Design the inner frame of a small camera drone: it guides the battery and carries two circuit boards above it. 50,000 a year, dry, inside the shell. Coordinates: x from the centre line, y toward the tail, z up from the ground.

- Battery: 32 mm wide, top at z 50.5, front face at y -29, slid in from the tail along rails of the hull. Stop it there. Its contacts need x ±7.6 free.
- Contact block: hangs from (±10.5, -34), top face at z 44.5. Two 2 mm leads rise from it to the boards.
- Front board, 33 x 56: holes at x ±13.5, y -59 and -15.
- Rear board, 34 x 60: holes at (±14, 33) and (0, 44); heavy sockets near (±8.25, 4.7) and (±8.25, 61.3). It gives off about 2 W.
- Both boards' undersides: z 55.3.
- Hull bosses: (±6, -57), top z 50.8; (±20.5, 30.5), top z 16.5.

One piece has to guide the pack, stop it and hold both boards, so I make it an inverted channel, moulded in ABS with 1.2 mm walls. The inside is 32.6 mm wide under the roof, which leaves the pack at least 0.3 mm a side, and the walls spread by 0.6° toward the bottom so that the core draws.

The roof runs 136 mm, from y -63 to 73. Ahead of the pack the side walls end on a slant and only the roof goes on, as a shelf for the front board. Two stops hang from the roof outside x ±8.4, clear of the contacts.

Seven posts 3.3 mm high take the board screws. Four thinner rests stand under the sockets, where plugging in would bend the board. The roof has one large opening, 14 x 20 mm, for the battery leads. The rest stays closed to shield the pack from the rear board's heat. Two small feet at the sides reach the lower hull bosses.

The part in build123d (millimetres):

```python
"""Battery tunnel."""

import math
from build123d import *

WALL = 1.2
DRAFT, PIN_DRAFT = 0.8, 0.55
CUT = Mode.SUBTRACT
SMALL_PILOT = 1.35
SMALL_CLEAR = 1.9
SMALL_BOSS = 3.8
PACK_FRONT = -29
TUNNEL_HALF, TUNNEL_Z, DECK_Z, TUNNEL_END, SHELF_END = 16.3, 16.5, 52, 73, -63
FRAME_SCREWS = [(6, -57, DECK_Z), (-6, -57, DECK_Z), (20.5, 30.5, TUNNEL_Z + WALL), (-20.5, 30.5, TUNNEL_Z + WALL)]
CONTACT_TOP = 44.5
CONTACT_SCREWS = [(10.5, -34), (-10.5, -34)]
BOARD_Z = 55.3
FLIGHT_Y = -40
FLIGHT_HOLES = [(x, y) for y in (-19, 25) for x in (13.5, -13.5)]
ESC_Y = 33
ESC_HOLES = [(14, 0), (-14, 0), (0, 11)]
BOARD_POSTS = [(x, y + FLIGHT_Y) for x, y in FLIGHT_HOLES] + [(x, y + ESC_Y) for x, y in ESC_HOLES]
PHASE_X = 8.25
BOARD_RESTS = [(x, ESC_Y + y) for y in (-28.3, 28.3) for x in (PHASE_X, -PHASE_X)]


def slope(angle):
    return math.tan(math.radians(angle))


def rect(x0, x1, y0, y1, r=0):
    return [(x0, y0, r), (x1, y0, r), (x1, y1, r), (x0, y1, r)]


def ring(corners, z=0, grow=0):
    """The outline through anticlockwise corners (x, y, radius) at height z, moved outward by grow."""
    points, bends = [Vector(x, y, z) for x, y, _ in corners], []
    for k, (corner, (_, _, r)) in enumerate(zip(points, corners)):
        into, out = (corner - points[k - 1]).normalized(), (points[(k + 1) % len(points)] - corner).normalized()
        turn = math.atan2(into.cross(out).Z, into.dot(out))
        corner += Vector(into.Y + out.Y, -into.X - out.X) * (grow / (1 + into.dot(out)))
        r = r and max(r + (grow if turn > 0 else -grow), 0.3)
        leg = r * math.tan(abs(turn) / 2)
        bends.append((corner - into * leg, corner + (out - into).normalized() * (r / math.cos(turn / 2) - r), corner + out * leg))
    edges = []
    for (start, middle, end), after in zip(bends, bends[1:] + bends[:1]):
        if (end - start).length > 1e-6:
            edges.append(Edge.make_three_point_arc(start, middle, end))
        if (after[0] - end).length > 1e-6:
            edges.append(Edge.make_line(end, after[0]))
    return Wire(edges)


def taper(corners, z0, z1, draft=DRAFT, grow=0):
    """A solid on a plan at z0 that narrows by its draft toward z1, which may lie above or below."""
    face, high = Face(ring(corners, z0, grow)), (0, 0, abs(z1 - z0))
    solid = Solid.extrude_taper(face, high, draft) if draft else Solid.extrude(face, high)
    return solid if z1 > z0 else solid.mirror(Plane.XY.offset(z0))


def prism(corners, z0, z1, draft=DRAFT, grow=0, mode=Mode.ADD):
    add(taper(corners, z0, z1, draft, grow), mode=mode)


def cones(spots, d, z0, z1, draft=0.6):
    """Round bosses or holes, d across at z0, that narrow toward z1."""
    high, way = abs(z1 - z0), (0, 0, z1 - z0)
    planes = [Plane((x, y, z0), z_dir=way) for x, y, *_ in spots]
    return [Solid.make_cone(d / 2, d / 2 - high * slope(draft), high, at) if draft else Solid.make_cylinder(d / 2, high, at) for at in planes]


def bosses(spots, d, z0, z1, draft=0.6):
    add(cones(spots, d, z0, z1, draft))


def holes(spots, d, z0, z1, draft=0):
    add(cones(spots, d, z0, z1, draft), mode=CUT)


def pilots(spots, d, mouth, end):
    """Cored holes for thread-forming screws."""
    holes(spots, d + 0.05, mouth, end, PIN_DRAFT)


def across(profile, half=70):
    """A side profile (y, z) drawn out to both sides."""
    return Solid.extrude(Face(Wire.make_polygon([(-half, y, z) for y, z in profile])), (2 * half, 0, 0))


def lengthwise(profile, y0, y1):
    """A cross profile (x, z) drawn out from y0 to y1."""
    return Solid.extrude(Face(Wire.make_polygon([(x, y0, z) for x, z in profile])), (0, y1 - y0, 0))


def tunnel_profile(grow, y0, y1, low=TUNNEL_Z):
    top = DECK_Z - WALL + grow
    corners = [(side * (TUNNEL_HALF + grow + (DECK_Z - z) * slope(0.6)), z) for side, z in ((1, low), (1, top), (-1, top), (-1, low))]
    return lengthwise(corners, y0, y1)


ceiling, front = DECK_Z - WALL, PACK_FRONT - WALL - 0.4
with BuildPart() as tunnel:
    add(tunnel_profile(WALL, SHELF_END, TUNNEL_END))
    add(tunnel_profile(0, SHELF_END - 1, TUNNEL_END + 1), mode=CUT)
    add(across([(SHELF_END - 1, ceiling), (front - 4, ceiling), (front - 0.5, TUNNEL_Z), (SHELF_END - 1, TUNNEL_Z)]), mode=CUT)
    add(across([(TUNNEL_END, ceiling), (TUNNEL_END + 1, ceiling), (TUNNEL_END + 1, TUNNEL_Z), (TUNNEL_END - 1, TUNNEL_Z)]), mode=CUT)
    for side in (1, -1):
        prism(rect(*sorted((side * 8.4, side * 17.2)), front, PACK_FRONT - 0.03), ceiling, 30, 0.6)
    for x, y, z in FRAME_SCREWS[2:]:
        prism(rect(*sorted((0.84 * x, 1.11 * x)), y - 2.5, y + 2.5), TUNNEL_Z, z, 0)
    bosses(BOARD_POSTS, SMALL_BOSS, DECK_Z, BOARD_Z)
    bosses(BOARD_RESTS, 2.4, DECK_Z, BOARD_Z)
    pilots(BOARD_POSTS, SMALL_PILOT, BOARD_Z, ceiling)
    bosses(CONTACT_SCREWS, SMALL_BOSS, ceiling, CONTACT_TOP)
    pilots(CONTACT_SCREWS, SMALL_PILOT, CONTACT_TOP, ceiling)
    for x, y, z in FRAME_SCREWS:
        holes([(x, y)], SMALL_CLEAR, z - WALL, z)
    with BuildSketch(Plane.XY.offset(ceiling)):
        with Locations((0, -27)):  # the battery's leads rise here; the rest of the roof shields the pack from the rear board's heat
            RectangleRounded(14, 20, 3)
    extrude(amount=WALL, mode=CUT)

result = tunnel.part
```
